- Spacer that hangs a magnet housing under a crawler's deck.
- Datum: middle of the housing's top face; x outboard, y along the crawler.
- Housing: 31 × 60 mm, corners of 3 mm radius. Its top has a recess 1.4 mm deep, made of two 25.6 mm circles at y ±13.7, joined, but for a 4 mm radius left standing round (−12, 0), which runs into the recess's long side in rounds of 4.5 mm radius. It takes fixings at (12, ±26.5) and (−12, 0).
- Deck: 6 mm plate, underside 17 mm above the datum. Fixings can pass it at (−5, −9.5), (11.5, 11.5) and (5, 19.5). At other corners of the crawler, some or all of these y values change sign. One part must suit all four.
- Load: 170 N straight down, always.
- Must not disturb the magnets. Wet, 0 to 40 °C.
- 160 a year.

The cap fills the 17 mm between housing and deck and carries little, so weight decides the material. Acetal saves up to 31 × 60 × 17 mm × 1.3 g/cm³ = 41 g a piece against aluminium, ignores the magnets and doesn't corrode. It is milled to the housing's outline.

A spigot 1.2 mm high drops into the recess and locates it, with 0.2 mm left below. Three M4 screws go down into the housing. Their heads sit in notches cut 7 mm deep from the top and open to the side, so they stay below the deck.

From above, the deck's screws enter M4 threads 10.5 mm deep. I cut six, the three given places and their mirror images, so one part fits every corner. Three are used at a time. They don't surround the load evenly, so one can take up to 0.75 × 170 = 128 N. Over 9 mm of thread that is about 2 MPa of shear, low enough for a plastic under constant load.

The part in FreeCAD (millimetres):

```python
"""Magnet cap. Black spacer; its spigot locates it in the housing's recess, and clears the recess's floor. It is tapped for all four corners of the crawler."""

import math
import FreeCAD as App
import Part
from FreeCAD import Vector

UP = Vector(0, 0, 1)
DOWN = Vector(0, 0, -1)
SIDES = (-1, 1)
G18 = 9.73  # ISO 228 G1/8 pipe thread
PITCH = {2: 0.4, 2.5: 0.45, 3: 0.5, 4: 0.7, 5: 0.8, 6: 1, G18: 0.907, 12: 1.5, 16: 1.5, 20: 1.5}
CLEARANCE = {2: 2.4, 2.5: 2.9, 3: 3.4, 4: 4.5, 5: 5.5}  # ISO 273, medium
SLIDE_PLAY = 0.1
DECK_Z = 71
MAGNET_GAP = 4
HOUSING_W, HOUSING_L, HOUSING_H, HOUSING_R = 31, 60, 50, 3
CAP_H, CAP_SEAT, CAP_NOTCH = DECK_Z - MAGNET_GAP - HOUSING_H, 10, 7.6
CAP_SCREWS, HANGER_SCREWS = [(12, -26.5), (12, 26.5), (-12, 0)], [(-5, -9.5), (11.5, 11.5), (5, 19.5)]
MAGNET_H = 12.7
STACK = 3
STACK_Y = 13.7
POCKET_D = 25.6
HOUSING_FLOOR = 1
YOKE_T = 8
YOKE_WAIST = 4
YOKE_Z = HOUSING_FLOOR + STACK * MAGNET_H
POTTING_T = 1.5
SPIGOT_H = HOUSING_H - YOKE_Z - YOKE_T - POTTING_T - 0.2


def at(points, z):
    return [Vector(x, y, z) for x, y in points]


def hole(part, points, d, depth):
    """Drills down from each point."""
    return part.cut([Part.makeCylinder(d / 2, depth, p, DOWN) for p in points])


def tapped(part, points, size, depth):
    """A blind thread, and its tap drill two pitches further."""
    part = hole(part, points, size, depth)
    return hole(part, points, tap_drill(size), depth + 2 * PITCH[size])


def tap_drill(size):
    return round((size - PITCH[size]) * 20) / 20


def slot(centers, width, height):
    """A round-ended bar along x, centred on the origin and standing on z = 0."""
    a, r = centers / 2, width / 2
    wire = Part.Wire([
        Part.LineSegment(Vector(-a, -r, 0), Vector(a, -r, 0)).toShape(),
        Part.Arc(Vector(a, -r, 0), Vector(a + r, 0, 0), Vector(a, r, 0)).toShape(),
        Part.LineSegment(Vector(a, r, 0), Vector(-a, r, 0)).toShape(),
        Part.Arc(Vector(-a, r, 0), Vector(-a - r, 0, 0), Vector(-a, -r, 0)).toShape(),
    ])
    return Part.Face(wire).extrude(Vector(0, 0, height))


def notches(part, points, width, way):
    """Round-ended notches from each point out through the edge; way(point) is their direction."""
    for p in points:
        notch = slot(2 * width, width, CAP_H - CAP_SEAT)
        notch.translate(Vector(width, 0, 0))
        notch.rotate(Vector(0, 0, 0), UP, way(p))
        notch.translate(Vector(p[0], p[1], CAP_SEAT))
        part = part.cut(notch).removeSplitter()
    return part


def edgeward(point):
    return math.copysign(90, point[1]) if point[1] else 0


def sideward(point):
    return 0 if point[0] > 0 else 180


def yoke(height, grow=0):
    """Shape of the recess in the housing's top, or of the spigot if grow is negative. It leaves room for the middle screw of the cap."""
    body = slot(2 * STACK_Y, POCKET_D + 2 * grow, height)
    body.rotate(Vector(0, 0, 0), UP, 90)
    x, y = CAP_SCREWS[2]
    body = body.cut(Part.makeCylinder(YOKE_WAIST - grow, height, Vector(x, y, 0))).removeSplitter()
    corners = [e for e in body.Edges
               if abs(e.CenterOfMass.y) < 2 * YOKE_WAIST and abs(e.CenterOfMass.x + POCKET_D / 2 + grow) < 0.01]
    return body.makeFillet(4.5 + grow, corners)


cap = Part.makeBox(HOUSING_W, HOUSING_L, CAP_H, Vector(-HOUSING_W / 2, -HOUSING_L / 2, 0))
cap = cap.makeFillet(HOUSING_R, [e for e in cap.Edges if e.BoundBox.ZLength > CAP_H / 2])
spigot = yoke(SPIGOT_H, -SLIDE_PLAY)
spigot.translate(DOWN * SPIGOT_H)
cap = cap.fuse(spigot).removeSplitter()
cap = notches(cap, CAP_SCREWS, CAP_NOTCH, sideward)
cap = notches(cap, CAP_SCREWS[:2], CAP_NOTCH, edgeward)
cap = hole(cap, at(CAP_SCREWS, CAP_SEAT), CLEARANCE[4], CAP_SEAT)
cap = tapped(cap, at([(x, s * y) for x, y in HANGER_SCREWS for s in SIDES], CAP_H), 4, 10.5)

result = cap.removeSplitter()
Part.show(result)
```
